A robot's vertical shaft has a urethane buffer near its top. If the lift overruns downwards, the buffer must land on a fixed plate and not on the pulley that turns beneath it.

Requirements:
- The shaft is 16 mm and passes through, turning and sliding.
- The buffer is a ring, 32 outside and 15.5 inside. The worst blow is estimated at 8.6 kN.
- Support: four sleeves, 7 mm outside, for M4 screws, at 28 mm from the shaft's axis and at 30°, 150°, 210° and 330°. Their upper ends lie 1 mm above the pulley.
- A cover surrounds the place, 65 mm across inside.
- Height above the sleeves: 5 mm at most, or the shaft is too short for its stroke.
- 1,000 a year.

Height is scarce and the blow is large, so strength has to come from the steel. The plate is 4 mm thick and 63 mm across, with an 18 mm hole that clears the shaft by 1 mm all round.

The weakest section runs through the hole, midway between the pairs of sleeves: 63 - 18 = 45 mm wide, with a section modulus of 45 x 4² / 6 = 120 mm³. Half the blow, 4.3 kN, acts there on a lever of about 16 mm, which gives some 575 MPa. Mild steel would stay bent; wear steel of 450 HB yields at roughly twice that stress.

The shape is a flat disc, so it is laser cut, with the four 4.5 mm screw holes drilled. Blackening protects it without adding thickness.

The part in CadQuery (millimetres):

```python
"""Stop plate. It stands over the ball nut's pulley and takes the upper buffer."""

import math
import cadquery as cq

CLEARANCE = {3: 3.4, 4: 4.5, 5: 5.5, 6: 6.6, 8: 9}


def polar(r, angle, x=0):
    return x + r * math.cos(math.radians(angle)), r * math.sin(math.radians(angle))


NUT_CIRCLE = 56
STOP_PLATE_D = 63
STOP_PLATE_WAY = 18
STOP_PLATE_T = 4
STOP_PLATE_SPOTS = [polar(NUT_CIRCLE / 2, angle) for angle in (30, 150, 210, 330)]

plate = (
    cq.Workplane("XY")
    .circle(STOP_PLATE_D / 2)
    .circle(STOP_PLATE_WAY / 2)
    .extrude(STOP_PLATE_T)
    .faces(">Z")
    .workplane(origin=(0, 0, STOP_PLATE_T))
    .pushPoints(STOP_PLATE_SPOTS)
    .hole(CLEARANCE[4])
)

result = plate
```
